- Finishes the upper edge of the fabric sock on a prosthetic ankle and holds it against the hard covers below.
- The sock's outside there is upright and 16.5 mm high. In plan it is a squarish oval, 114 mm long and 71 mm wide, widest 51.3 mm behind its front end.
- Each half follows |x/a|ⁿ + |y/35.5|ⁿ = 1, with a = 51.3 and n = 3 in front, and a = 62.7 and n = 2.7 behind.
- A lid with the same outline begins at the sock's top edge.
- It is put on by hand from above and glued to the sock, and the two come off together for service.
- Trouser cloth rubs on it; sweat, street dirt and daylight reach it.
- 100 a year.

The cuff has to grip the sock, go on by hand and stand sweat and daylight, so it is chloroprene rubber.

Its inside follows the sock's oval but is 3 mm smaller all round. That shortens the circumference of about 310 mm by 2π × 3 = 19 mm, a stretch of 19 / 291 = 6.5%. At a modulus of about 3 MPa the wall's 1.7 × 16.5 = 28 mm² pull with 0.065 × 3 × 28 = 5.5 N. All round that presses with 2π × 5.5 = 35 N, and at a friction of 0.5 the sock and its cuff hold on the covers up to about 17 N. It can still be opened by hand and set down without dragging the fabric. An inside only 0.3 mm smaller would stretch by 0.6%: enough to lie close, but it would slip under about 1.6 N, a light tug. The wall is 1.7 mm thick and 16.5 mm high, the full height of the upright band.

The top 1.6 mm widens into a thin lip that stands 1.6 mm out from the wall. Over the lip the cuff measures 115 × 72 mm as moulded, and about 120 × 77 mm when stretched over the sock.

The walls are straight and the lip is at one end, so a two-part press mould is enough: a cavity that leaves downward, and a core that also forms the lip's upper face. Rubber peels off the core without draft. For 100 a year such a plain tool is affordable.

The part in build123d (millimetres):

```python
"""Cuff. It grips the sock on the covers.

The sock's oval has its front end at x = -35 and its widest line at x = 16.3; the cuff stands from z = 150 to z = 166.5, lip up.
"""

import math
from build123d import *

Y = Vector(0, 1, 0)
Z = Vector(0, 0, 1)


def level(z, front, rear, half, full_front=2.0, full_rear=2.0, widest=0.5):
    """A level, symmetric row."""
    return (front, z, rear, z, half, half, full_front, full_rear, widest)


CUFF_BOTTOM = 150
CUFF_TOP = 166.5
CUFF_GRIP = 3  # the inside is so much smaller than the sock all round, and stretches over it
CUFF_PLAN = (-35, 79, 35.5, 3, 2.7, 0.45)
ROUND_POINTS = 28


def ring_of(row):
    """Points round one row."""
    xa, za, xb, zb, near, far, full_a, full_b, widest = row
    a, b = Vector(xa, 0, za), Vector(xb, 0, zb)
    middle, points = a + (b - a) * widest, []
    for k in range(ROUND_POINTS):
        c, s = math.cos(2 * math.pi * k / ROUND_POINTS), math.sin(2 * math.pi * k / ROUND_POINTS)
        end, full = (b, full_b) if c > 0 else (a, full_a)
        reach = (abs(c) ** full + abs(s) ** full) ** (-1 / full)
        points.append(middle + (end - middle) * abs(c) * reach + Y * ((far if s > 0 else near) * s * reach))
    return points


def wire_of(points):
    """A closed section through the points: two curves that meet on y = 0, at a trace of an angle."""
    half, points = ROUND_POINTS // 2, list(points)
    for k in (0, half):
        points[k] = Vector(points[k].X, 0, points[k].Z)
    keel = (points[half] - points[0]) * 0.0002
    ways = [Y * ((points[k + 1] - points[k - 1]).Y / 2) for k in (0, half)]
    runs = ((points[:half + 1], [ways[0] + keel, ways[1] + keel]), (points[half:] + points[:1], [ways[1] - keel, ways[0] - keel]))
    return Wire([Edge.make_spline(run, ends, parameters=list(range(half + 1)), scale=False) for run, ends in runs])


def along(ring, k):
    return (ring[(k + 1) % ROUND_POINTS] - ring[k]).normalized() + (ring[k] - ring[k - 1]).normalized()


def cuff_plan(z, inset=0.0):
    """The outline of the top of the ankle at height z."""
    ring = ring_of(level(z, *CUFF_PLAN))
    return Face(wire_of([p - along(ring, k).cross(Z).normalized() * inset for k, p in enumerate(ring)]))


with BuildPart() as cuff:
    extrude(cuff_plan(CUFF_BOTTOM, CUFF_GRIP - 1.7), amount=CUFF_TOP - CUFF_BOTTOM, dir=Z)
    extrude(cuff_plan(CUFF_TOP - 1.6, CUFF_GRIP - 3.3), amount=1.6, dir=Z)
    extrude(cuff_plan(CUFF_BOTTOM, CUFF_GRIP), amount=CUFF_TOP - CUFF_BOTTOM, dir=Z, mode=Mode.SUBTRACT)

result = cuff.part
```
